On a drone's folding arm, a screwed collar locks the joint and must not work loose by vibration; a thumb should free it. The catch lies in a flat-bottomed channel along the arm, 10.1 mm wide, its floor 21.3 mm from the arm's axis. Take as datum a 4.1 mm hole in that floor, for a blind rivet that also pins the arm's tube. The channel ends 6.5 mm behind the hole. Ahead of it, the locked collar's end lies at 32.5 mm and has a recess, 51.2 mm across, with its floor at 34 mm; inside that, the collar's bore is 45.5 mm, and slides on the arm's 45 mm sleeve. Once freed, the collar slides 30 mm back over the catch. Rain and dust reach it. Quantity: 300 a year.

A strip that springs up into the recess does the whole job without a pivot. As the collar unscrews, the recess's floor runs onto the strip's tip after 0.3 mm. The recess's rim lies over the tip, so it can't peel outward.

The leaf is 0.6 mm hard 301, which stands the weather. It is 10 mm wide, so the channel keeps it from turning, and the rivet that is there anyway holds it. A 6° bend in front of the rivet lifts the tip by 3 mm.

Pressed flat, its top lies 21.9 mm from the arm's axis, so the 22.75 mm radius of the collar's bore passes over it. That takes about 13 N at the tip. The stress is then 1.5 x 193,000 x 0.6 x 3 / 28.5² = 640 MPa.

It is higher while the collar slides back, as the bore then presses the leaf nearer to the bend. The leaf's edges meet the bore when its top is 0.29 mm above flat, and the collar's play on the sleeve gives 0.25 mm more if the leaf can push the collar aside. The worst place is then 10.4 mm from the bend: there the leaf stands 1.09 mm high and is pressed down by 0.55 mm, which gives 1.5 x 193,000 x 0.6 x 0.55 / 10.4² = 880 MPa. Full-hard 301 yields at about 965 MPa, so the leaf must be of that temper; it then springs back, with only a tenth in hand.

A hand that presses the collar toward the leaf takes that play away. With the collar held central, the leaf is pressed down by 1.27 mm at 15 mm from the bend, which gives 1.5 x 193,000 x 0.6 x 1.27 / 15² = 980 MPa and takes only about 40 N. So the leaf as drawn can be bent for good. It must become 0.4 mm thick, with a 4° bend. Even a collar pressed against the sleeve on the leaf's side then leaves 0.24 mm above flat, and the worst place, 6.9 mm from the bend, sees 1.5 x 193,000 x 0.4 x 0.24 / 6.9² = 580 MPa. The tip still rises by 2 mm, which puts its underside 0.55 mm above the bore's edge, and the thumb needs about 3 N.

Laser cutting and one bend suit 300 a year.

CAD program (CadQuery, mm):

```python
"""Catch leaf. Lies on z = 0 with its rivet hole at the origin. The free end rises toward +x, into the collar's recess, until a thumb presses it flat."""

import math

import cadquery as cq

RIVET_HOLE = 4.1
LEAF_T, LEAF_W, LEAF_TAIL, LEAF_ROOT, LEAF_LEN, LEAF_ANGLE, LEAF_BEND_R = 0.6, 10, 6, 5, 28.5, 6, 3

angle = math.radians(LEAF_ANGLE)
outer_r = LEAF_BEND_R + LEAF_T
bend_end = (LEAF_ROOT + outer_r * math.sin(angle), outer_r * (1 - math.cos(angle)))

leaf = (
    cq.Workplane("XZ")
    .moveTo(-LEAF_TAIL, 0)
    .lineTo(LEAF_ROOT, 0)
    .tangentArcPoint(bend_end, relative=False)
    .polarLine(LEAF_LEN, LEAF_ANGLE)
    .polarLine(LEAF_T, LEAF_ANGLE + 90)
    .polarLine(LEAF_LEN, LEAF_ANGLE + 180)
    .tangentArcPoint((LEAF_ROOT, LEAF_T), relative=False)
    .lineTo(-LEAF_TAIL, LEAF_T)
    .close()
    .extrude(LEAF_W / 2, both=True)
    .copyWorkplane(cq.Workplane("XY", origin=(0, 0, LEAF_T)))
    .hole(RIVET_HOLE)
)

result = leaf
```
